A walking toy slides its feet 12 mm at a time, and each foot must roll forward but not back. Design the wheel under it. It runs free on a fixed 2 mm steel axle between two cheeks 10.8 mm apart. Measured from midway between them toward the toy's left, a soft tyre of 12 mm outside diameter covers -5.0 to 2.4 mm; its bore is about 8.2 mm and stretches on. A nylon pawl, 2.1 mm wide, drops by its own weight onto the wheel between 3.1 and 5.2 mm, with its tip 4.55 mm from the axle. In the worst case one wheel carries the toy's whole 3.8 N and grips with as much. Floors are dry but dusty. With four in each toy, 400,000 are needed a year.

Each time the foot locks, the wheel first rolls back to the next tooth, and that is lost from a 12 mm stride. Thirty-two teeth limit it to 37.7 / 32 = 1.2 mm; sixteen would lose 2.4 mm.

Wheel and ratchet are one acetal moulding, which runs on steel and against the nylon pawl. The ratchet is 2.8 mm wide, a little more than the pawl, with radii of 4.5 and 5 mm. Its steep faces are radial. At 3.8 N of grip a tooth carries 3.8 x 6 / 4.75 = 4.8 N.

The tyre's seat tapers from 8.6 to 8.4 mm, larger than its bore, and the ratchet is its shoulder on one side. Under the seat a ring-shaped hollow leaves a rim of about 1.1 mm and a slim hub. It runs on 1.1 mm into the ratchet, which leaves that end 1.7 mm thick, and 1.2 mm under the gate's well. A hollow that ended 0.5 mm short of the ratchet would leave a solid disc 3.3 mm thick there, three times the rim: it would cool far more slowly, and could sink or hold voids. The total width of 10.4 mm leaves 0.4 mm between the cheeks. A small well in the ratchet's end sinks the gate's stub below the running face.

The part in build123d (millimetres):

```python
"""Wheel. From midway between the cheeks z runs along the axle to the toy's left, y up and x backward. Its ratchet's steep faces look backward at the top, so the pawl lets it roll forward only."""

import math
from build123d import *

PIN_DRAFT = 0.6  # degrees, for a post that is given no draft of its own
TYRE_W = 7.4
TYRE_BORE = 9
RATCHET_TEETH, RATCHET_R, RATCHET_ROOT, RATCHET_W, RATCHET_BITE = 32, 5, 4.5, 2.8, 75
WHEEL_GATE_R, GATE_WELL_D, GATE_WELL_H = 2.8, 1.8, 0.5  # a well sinks the stub of the pin gate under the wheel's running face
PIN_BORE = 2.1


def slope(degrees):
    return math.tan(math.radians(degrees))


def turned(profile, origin, axis, seam=None):
    """A solid of revolution from (distance along the axis, radius) pairs."""
    axis = Vector(axis).normalized()
    out = Vector(seam) if seam else Plane(origin, z_dir=axis).x_dir
    rim = [(profile[0][0], 0), *profile, (profile[-1][0], 0)]
    face = Face(Wire.make_polygon([Vector(origin) + axis * s + out * r for s, r in rim]))
    return Solid.revolve(face, 360, Axis(origin, axis))


def post(plane, at, diameter, start, end, draft=PIN_DRAFT):
    """A round post or hole along the plane's normal: of this diameter at start, narrowing by the draft toward end."""
    return turned([(start, diameter / 2), (end, diameter / 2 - abs(end - start) * slope(draft))], plane.from_local_coords(at), plane.z_dir)


WHEEL_W = TYRE_W + RATCHET_W + 0.2


def polar(r, degrees):
    return Vector(r, 0).rotate(Axis.Z, degrees)


with BuildPart() as wheel:
    with BuildSketch(Plane.XY.offset(WHEEL_W / 2)):
        Polygon(*[polar(r, RATCHET_BITE + 0.5 + 360 * k / RATCHET_TEETH) for k in range(RATCHET_TEETH) for r in (RATCHET_ROOT, RATCHET_R)], align=None)
    extrude(amount=-RATCHET_W)
    with BuildSketch(Plane.XZ):
        seat, end, web = TYRE_BORE / 2, -WHEEL_W / 2, WHEEL_W / 2 - RATCHET_W
        Polygon((0, web), (seat - 0.2, web), (seat - 0.3, end + 0.5), (seat - 0.6, end), (0, end), align=None)
    revolve(axis=Axis.Z)
    with BuildSketch(Plane.XZ):  # the hollow runs on into the ratchet, so that no thick disc is left there
        floor = WHEEL_W / 2 - 1.7
        Polygon((3.2, end), (3.1, floor), (2.05, floor), (1.95, end), align=None)
    revolve(axis=Axis.Z, mode=Mode.SUBTRACT)
    Hole(PIN_BORE / 2)
    add(post(Plane.XY, (WHEEL_GATE_R, 0), GATE_WELL_D, WHEEL_W / 2, WHEEL_W / 2 - GATE_WELL_H, 20), mode=Mode.SUBTRACT)

result = wheel.part
```
